This carriage pushes four syringe plungers with up to 180 N in all. Datum: lead screw axis; y to the rear, z up, mm.

- Rods, 6 mm, at y ±51. Each runs in two flanged bushes, 8 x 8, flange 12 x 1, as far apart as possible.
- Plungers press on the front at y ±26 and ±57, z 24, with 18 mm thumb rests.
- A half nut, 17 along the screw and 14 high, spans y 2 to 36 and slides 4 rearward. It pushes forward with 210 N and must come out of the back face, under a screwed cover.
- A bronze bush, 13 x 20, is pressed in from the front round the screw.
- The nut's 10 mm crank shaft stands at y 31 and carries a knob on top.
- An 8 mm sprung pin meets that shaft at z 19 from the rear end, behind an M10 screw.

The deck is at z -11. Length along the screw: 32 at most. 1,000 a year; saline.

Five bores and a pocket have to line up, so the carriage is one block of 6061, milled and anodised. The rod and screw bores are made in one set-up, which keeps them parallel.

The thickness adds up from the nut: a 4 mm front wall that takes the thrust, a 17 mm pocket and a 4 mm recess for the cover make 25 mm. The pocket is 42 x 14 mm, so the nut has room to slide clear. The bushes go in from both faces, their flanges in spot faces 1 mm deep, which puts their outer ends 25 mm apart.

The block is 43 mm high. It starts 1 mm above the deck and ends at z 33, level with the top of the thumb rests. At 122 mm wide it reaches 4 mm past the outer plunger axes; their thumb rests overhang by 5 mm.

The model, in FreeCAD:

```python
"""Pusher."""

import FreeCAD as App
import Part
from FreeCAD import Vector

AXIS_H = 11
ROD_Y = 51
LEAD_IN = 0.5
EDGE = 0.4
END_W = 122
PUSHER_T, PUSHER_H, PUSHER_R, PUSHER_GAP = 25, 43, 8, 1
PUSHER_LOW = PUSHER_GAP - AXIS_H
PUSHER_TOP = PUSHER_LOW + PUSHER_H
GUIDE_D = 8
GUIDE_FLANGE = (12, 1)
GUIDE_SPOT_D = 12.5
STEADY_D = 13
STEADY_L = 20
STEADY_CLEAR_D = 11
SLOT_W, SLOT_FROM, SLOT_TO, SLOT_TOP, SLOT_R = 17, -1.5, 40.5, 7, 3.5  # the half nut's pocket, open to the pusher's back face
LID_Y = (-18, 43)
LID_TOP = 18
LID_SCREWS = [(-12, 0), (20, 12)]
LID_T = (PUSHER_T - SLOT_W) / 2
CAM_Y = 31
CAM_SHAFT_D = 10
DETENT_Z = 19
DETENT_D = 8
PLUG_D = 10
PLUG_THREAD = 12.5
PLUG_DRILLED = 15
PITCH = {3: 0.5, 4: 0.7, 5: 0.8, 10: 1.5}
TAPPED = {3: 7, 4: 10, 5: 11}  # length of a blind thread; its drill goes four pitches deeper
X = Vector(1, 0, 0)
Y = Vector(0, 1, 0)
Z = Vector(0, 0, 1)


def lead_in(part, point, way, d, lead=LEAD_IN):
    """A conical lead-in to a hole whose mouth faces that way."""
    return part.cut(Part.makeCone(d / 2 + lead, d / 2, lead, point, way * -1))


def bore(part, point, way, d, depth, lead=LEAD_IN):
    """A hole with a lead-in, its mouth at the point and facing that way."""
    part = part.cut(Part.makeCylinder(d / 2, depth, point, way * -1))
    if lead:
        part = lead_in(part, point, way, d, lead)
    return part


def tapped(part, point, way, d):
    """A blind tapped hole with its drilled run-out."""
    part = bore(part, point, way, d, TAPPED[d], 0.2)
    return bore(part, point, way, d - PITCH[d], TAPPED[d] + 4 * PITCH[d], 0)


def rounded_box(low, high, radius):
    """A box between two corners, with its edges along X rounded."""
    size = high - low
    box = Part.makeBox(size.x, size.y, size.z, low)
    return box.makeFillet(radius, [e for e in box.Edges if e.BoundBox.XLength > size.x / 2])


# body
pusher = Part.makeBox(PUSHER_T, END_W, PUSHER_H, Vector(-PUSHER_T / 2, -END_W / 2, PUSHER_LOW))
corners = [
    e for e in pusher.Edges
    if e.CenterOfMass.z > PUSHER_TOP - 0.001 and abs(e.CenterOfMass.y) > END_W / 2 - 0.001
]
pusher = pusher.makeFillet(PUSHER_R, corners)
pusher = pusher.makeChamfer(EDGE, [e for e in pusher.Edges if abs(e.CenterOfMass.x) > PUSHER_T / 2 - 0.001])

# guides
for y in (-ROD_Y, ROD_Y):
    pusher = bore(pusher, Vector(PUSHER_T / 2, y, 0), X, GUIDE_D, PUSHER_T, 0)
    for side in (1, -1):
        way = X * side
        pusher = bore(pusher, Vector(side * PUSHER_T / 2, y, 0), way, GUIDE_SPOT_D, GUIDE_FLANGE[1], 0)
        pusher = lead_in(pusher, Vector(side * (PUSHER_T / 2 - GUIDE_FLANGE[1]), y, 0), way, GUIDE_D)

# steady
pusher = bore(pusher, X * (PUSHER_T / 2), X, STEADY_D, STEADY_L)
pusher = bore(pusher, X * (PUSHER_T / 2), X, STEADY_CLEAR_D, PUSHER_T, 0)

# lid's recess, open at the bottom
pusher = pusher.cut(rounded_box(
    Vector(-PUSHER_T / 2, LID_Y[0], PUSHER_LOW - 2 * SLOT_R),
    Vector(-PUSHER_T / 2 + LID_T, LID_Y[1], LID_TOP),
    SLOT_R,
))

# half nut's pocket, with its lead-in
pusher = pusher.cut(rounded_box(
    Vector(-SLOT_W / 2, SLOT_FROM, -SLOT_TOP),
    Vector(SLOT_W / 2, SLOT_TO, SLOT_TOP),
    SLOT_R,
))
mouth = rounded_box(
    Vector(-PUSHER_T / 2, SLOT_FROM - EDGE, -SLOT_TOP - EDGE),
    Vector(-SLOT_W / 2 + EDGE, SLOT_TO + EDGE, SLOT_TOP + EDGE),
    SLOT_R + EDGE,
)
mouth = mouth.makeChamfer(EDGE, [e for e in mouth.Edges if e.CenterOfMass.x > -SLOT_W / 2 + EDGE - 0.001])
pusher = pusher.cut(mouth)

for y, z in LID_SCREWS:
    pusher = tapped(pusher, Vector(-SLOT_W / 2, y, z), X * -1, 3)

# cam shaft
pusher = bore(pusher, Vector(0, CAM_Y, PUSHER_TOP), Z, CAM_SHAFT_D, PUSHER_TOP)

# detent and its plug
plug = Vector(0, END_W / 2, DETENT_Z)
pusher = bore(pusher, plug, Y, PLUG_D, PLUG_THREAD)
pusher = bore(pusher, plug, Y, PLUG_D - PITCH[PLUG_D], PLUG_DRILLED, 0)
pusher = bore(pusher, plug, Y, DETENT_D, END_W / 2 - CAM_Y, 0)

result = pusher.removeSplitter()
Part.show(result)
```
